In a jack's overload valve a coil spring holds a 3 mm ball on a 1.6 mm orifice. We need the piece between spring and ball.

Zero is the outer face of the valve's screwed-in seat. The ball lies in that seat's hexagon socket, 4 mm across flats, and its top is 2.45 mm below the face. It lifts by up to 0.8 mm. Outside the face is a 9 mm bore with the spring in it: 8 mm outside, 5 mm inside, 26 mm long as fitted. The valve opens at 74 MPa, which takes 149 N of spring force. The spring must stay upright and push in line with the ball, and the spilled oil must get past. Everything runs in clean hydraulic oil. One per jack, 2,000 a year.

Three jobs on one axis give a small turned piece with three diameters. I make it from C45 bar, which is strong enough for 149 N and turns well; lying in oil, it needs no coating.

A nose of 3.5 mm diameter reaches into the 4 mm socket and presses on the ball. It is 4.5 mm long, so the flange stays 2 mm clear of the seat's face and can't take the spring's force from the ball.

The flange is 8.5 mm across and 3 mm thick. It carries the whole end of the 8 mm spring and runs in the 9 mm bore with 0.25 mm all round, which guides it and lets the oil by.

On the other side a 4.5 mm stem goes 11 mm up inside the spring, also with 0.25 mm all round, and keeps the coils from leaning. It ends 15 mm short of the spring's far end, so it can't block the lift. Its end and the flange's lower rim are chamfered by 0.5 mm.

The model, in CadQuery:

```python
"""Spring seat. Z = 0 is the flange's underside, 2.05 mm outside the valve seat's outer face while the ball is shut; +Z points outward, away from the ball."""

import cadquery as cq

BREAK = 0.5
CUP_D, CUP_H, CUP_STEM, CUP_NOSE = 8.5, 3, (4.5, 14), (3.5, 4.5)    # spring seat

result = (
    cq.Workplane("XY")
    .circle(CUP_D / 2).extrude(CUP_H)
    .faces("<Z").chamfer(BREAK)
    .faces(">Z").workplane()
    .circle(CUP_STEM[0] / 2).extrude(CUP_STEM[1] - CUP_H)
    .faces(">Z").chamfer(BREAK)
    .faces("<Z").workplane()
    .circle(CUP_NOSE[0] / 2).extrude(CUP_NOSE[1])       # reaches the ball, in the seat's socket
)
```
